What is wanted is the visible fastener that clamps a bottle frame onto the top of a slim brass pillar, two to a drinks cart.

- The frame's eye is 5 mm thick, with a 4.5 mm hole and a flat top 10.7 mm across.
- Below it, the pillar's head is 10 mm across. It has an M4 thread 9 mm deep, drilled to 12 mm.
- A bottle set down on the frame's rim tries to rock the eye on the pillar's head with 2.9 Nm.
- It must be tightened from above with a common tool, and come off again.
- Hands and bottles pass close by, so no sharp edges.
- Gold to match the pillar; wiped clean of spilled drinks.
- Yearly need: 6,000.

Rocking about the edge of the pillar's head, 5 mm from the axis, the eye pulls on the cap with 2.9 Nm / 5 mm = 580 N. An M4 shank has 8.8 mm² of section, so it sees about 66 MPa, which brass C360 bears. The cap can therefore be one turned piece in the pillar's own colour, polished and lacquered.

The shank is 12 mm long: 5 mm in the eye and 7 mm in the pillar, short of the end of its thread, so the cap clamps before it bottoms. The thread covers the lower 9 mm. The 3 mm under the head stay plain and lie inside the eye, where no thread is needed.

The head is 9 mm across, within the eye's flat, and 4.5 mm high, with a 1.5 mm round for hands and bottles. A slot 1.2 mm wide and deep is milled across it for a screwdriver.

The part in OpenSCAD (millimetres):

```openscad
// Pillar cap.

$fn = 96;

CAP_R = 4.5;
CAP_H = 4.5;
CAP_EDGE = 1.5;
SLOT_W = 1.2;  // for a screwdriver
SLOT_DEPTH = 1.2;
SHANK_D = 4;
CAP_SHANK = 12;

eps = 0.01;

module cap() {
    steps = $fn / 4;
    rotate_extrude()
        polygon(concat(
            [
                [0, -CAP_SHANK],
                [SHANK_D / 2 - 0.5, -CAP_SHANK],
                [SHANK_D / 2, 0.5 - CAP_SHANK],
                [SHANK_D / 2, 0],
                [CAP_R, 0]
            ],
            // rounded top edge
            [for (i = [0 : steps])
                let (a = 90 * i / steps)
                [CAP_R - CAP_EDGE + CAP_EDGE * cos(a),
                 CAP_H - CAP_EDGE + CAP_EDGE * sin(a)]],
            [[0, CAP_H]]
        ));
}

module slot() {
    translate([-3 * CAP_R / 2, -SLOT_W / 2, CAP_H - SLOT_DEPTH])
        cube([3 * CAP_R, SLOT_W, SLOT_DEPTH + eps]);
}

difference() {
    cap();
    slot();
}
```
